A rotary wafer stage turns on a crossed roller bearing, 100 mm in bore and 13 mm high, whose inner ring needs a fixed housing that also holds the motor's stator, 76 mm across and 18 mm high. With the bearing's lower face as zero, the stator starts 10 mm above; a flat clamp ring (106 x 70 mm, twelve M4 threads on 88 mm) presses the bearing from above, a turning ring (156 x 119 mm) fills 0 to 7 mm below, and a 100 mm cap, 3 mm thick, closes the underside at 22.5 mm. Three M10 x 0.75 adjusters at 86 mm radius, 120° apart, stand on a plate 27 mm below, need 6.4 mm for head and washer plus 0.9 mm of travel, and are locked with 4.2 kN each by M6 bolts from above, whose 12 mm conical washers sink into the housing; midway between two of them a 36 mm wide sensor bracket bolts on, 69.5 mm from the axis, with two M4 screws 24 mm apart and 13 mm below zero, and an M4 earth screw between them at 14 mm; an M3 screw holds a cable clip to the underside; side load is about 160 N, and 60 are made a year.

Bearing and motor have to overlap in height, so a 100 mm spigot enters the bearing and the stator sits partly inside the spigot. The 76.1 mm stator bore leaves 0.05 mm all round for epoxy and ends at a ledge 3 mm wide. The part is turned from 6061 aluminium, milled at ears and flat, and black anodised.

A shoulder 3 mm wide backs the bearing. At the spigot's end, a heel 70 to 80 mm across stops 0.08 mm short of the bearing's face, so the clamp meets the bearing first and then lands on the heel, which keeps it from dishing. The clamp's screws enter from below, and the cap covers their heads.

Down to 7.5 mm the outside is only 106 mm across, which leaves the turning ring 6.5 mm at the side and 0.5 mm below. The three ears are 8 mm thick and end 7.5 mm over the plate: 6.4 mm for head and washer, and 1.1 mm for the 0.9 mm of travel. A flat seats the sensor bracket.

The model, in CadQuery:

```python
"""Housing, drawn upside down: z = 0 is the bearing's lower face, and z grows downward, toward the plate."""

import math

import cadquery as cq

BOND = 0.1
LEAD_IN = 0.5
CLEAR = {3: 3.4, 4: 4.5, 5: 5.5, 6: 6.6}  # ISO 273, medium
COUNTERBORE = {3: 6, 4: 8, 5: 9.5}
TAP_DEEP = {3: 7, 4: 10, 5: 10}
POROUS_PROUD = 1
HUB_H = 38.5
THIRDS = (30, 150, 270)
RING_T = 9
RING_GAP = 1
TABLE_FLANGE = 7.5
HEAD_SIZE = (33, 14, 12)
BRACKET_W = 36
BRACKET_SCREWS = (-12, 12)
BRACKET_SCREW_Z = 14
EARTH_Z = 84
BEARING_BORE = 100
BEARING_H = 13
SHOULDER = 3
NIP, DRAW = 0.6, 0.08  # the clamp bridges a gap from the bearing's inner ring to the heel, onto which its screws draw it
TABLE_SEAT = 7.5
CLAMP_SCREWS = 12
INNER_HEEL_D = 80
INNER_SCREWS = 44
INNER_SCREW_SEAT = 11
STATOR_D = 76
STATOR_SEAT = -10
CAP_D = 100
CAP_T = 3
CLIP_SCREW = (-11, 60)
HOUSING_D, HOUSING_UNDER, HOUSING_H, HOUSING_FLAT = 144, 7.5, 22.5, 69.5
EAR_AT, EAR_R, EAR_ROOT_ANGLE, EAR_STEP, EAR_UNDER, EAR_TOP = 86, 8, 24, 75.5, 11.5, 19.5
ADJUSTER_D = 10
EAR_SINK = (12.5, 2)
EDGE_TAP = 8
CHUCK_Z = POROUS_PROUD
RING_Z = CHUCK_Z + HUB_H + RING_GAP
TABLE_Z = RING_Z + RING_T
ENCODER_Z = TABLE_Z + TABLE_FLANGE
BRACKET_Z = ENCODER_Z + HEAD_SIZE[2]
BEARING_Z = TABLE_Z + TABLE_SEAT
HOUSING_Z = BEARING_Z + BEARING_H
INNER_SHOULDER_D = BEARING_BORE + 2 * SHOULDER


def polar(radius, angles):
    return [(radius * math.cos(math.radians(a)), radius * math.sin(math.radians(a))) for a in angles]


def circle_of(radius, count, start=0):
    return polar(radius, [start + 360 * k / count for k in range(count)])


EARS = polar(EAR_AT, THIRDS)
INNER_HOLES, CAP_HOLES = circle_of(INNER_SCREWS, CLAMP_SCREWS, 15), polar(INNER_SCREWS, THIRDS)
FLAT_HOLES = [*[(x, BRACKET_Z + BRACKET_SCREW_Z - HOUSING_Z) for x in BRACKET_SCREWS], (0, EARTH_Z - HOUSING_Z)]


def stepped(z, *steps, lead=LEAD_IN, bore=False):
    """Radius and height along turned steps (diameter, top) that rise from z, outer corners chamfered."""
    side = -1 if bore else 1
    points = []
    for k, (d, top) in enumerate(steps):
        r, edge = d / 2, d / 2 - side * lead
        free_under = k == 0 or side * (d - steps[k - 1][0]) > 2 * lead
        free_over = k == len(steps) - 1 or side * (d - steps[k + 1][0]) > 2 * lead
        points += [(edge, z), (r, z + lead)] if free_under else [(r, z)]
        points += [(r, top - lead), (edge, top)] if free_over else [(r, top)]
        z = top
    return points


HOUSING_TURNED = (stepped(DRAW - BEARING_H, (INNER_HEEL_D, NIP - BEARING_H), (BEARING_BORE, 0), (INNER_SHOULDER_D, HOUSING_UNDER),
                          (HOUSING_D, EAR_UNDER), (2 * (EAR_AT + EAR_R + 1), HOUSING_H), lead=0.3),
                  stepped(DRAW - BEARING_H, (STATOR_D - 2 * SHOULDER, STATOR_SEAT), (STATOR_D + BOND, HOUSING_H - CAP_T),
                          (CAP_D, HOUSING_H), bore=True))


def turned(outside, bore):
    return cq.Workplane("XZ").polyline([*outside, *bore[::-1]]).close().revolve(360, (0, 0, 0), (0, 1, 0))


def level(z):
    return cq.Workplane("XY", origin=(0, 0, z))


def housing_outline():
    base, height = -HOUSING_H, 3 * HOUSING_H
    roots = polar(HOUSING_D / 2, (-EAR_ROOT_ANGLE, EAR_ROOT_ANGLE))
    ear = (
        level(base)
        .polyline([(0, 0), roots[0], (EAR_AT + 1.5 * EAR_R, 0), roots[1]])
        .close()
        .extrude(height)
        .edges(">X")
        .fillet(EAR_R)
    )
    outline = level(base).circle(HOUSING_D / 2).extrude(height)
    for angle in THIRDS:
        outline = outline.union(ear.rotate((0, 0, 0), (0, 0, 1), angle))
    flat = cq.Workplane("XY", origin=(0, HOUSING_FLAT, base)).box(
        2 * BRACKET_W, EAR_R, height, centered=(True, False, False)
    )
    return outline.cut(flat)


def ear_steps():
    return (
        level(EAR_TOP)
        .polarArray(1.5 * EAR_STEP, THIRDS[0], 360, 3)
        .rect(EAR_STEP, HOUSING_D)
        .extrude(HOUSING_H)
    )


housing = turned(*HOUSING_TURNED).intersect(housing_outline()).cut(ear_steps())
housing = (
    housing.copyWorkplane(level(EAR_UNDER))
    .pushPoints(EARS)
    .circle(ADJUSTER_D / 2)
    .cutBlind(HOUSING_H)
    .pushPoints(EARS)
    .circle(EAR_SINK[0] / 2)
    .cutBlind(EAR_SINK[1])
)
housing = (
    housing.copyWorkplane(level(HOUSING_H))
    .pushPoints(INNER_HOLES)
    .cboreHole(CLEAR[4], COUNTERBORE[4], HOUSING_H - INNER_SCREW_SEAT)
    .pushPoints([CLIP_SCREW])
    .hole(3, TAP_DEEP[3])
)
housing = housing.copyWorkplane(level(HOUSING_H - CAP_T)).pushPoints(CAP_HOLES).hole(3, TAP_DEEP[3])
housing = (
    housing.copyWorkplane(cq.Workplane("XZ", origin=(0, HOUSING_FLAT, 0)))
    .pushPoints(FLAT_HOLES)
    .circle(4 / 2)
    .cutBlind(EDGE_TAP)
)

result = housing
```
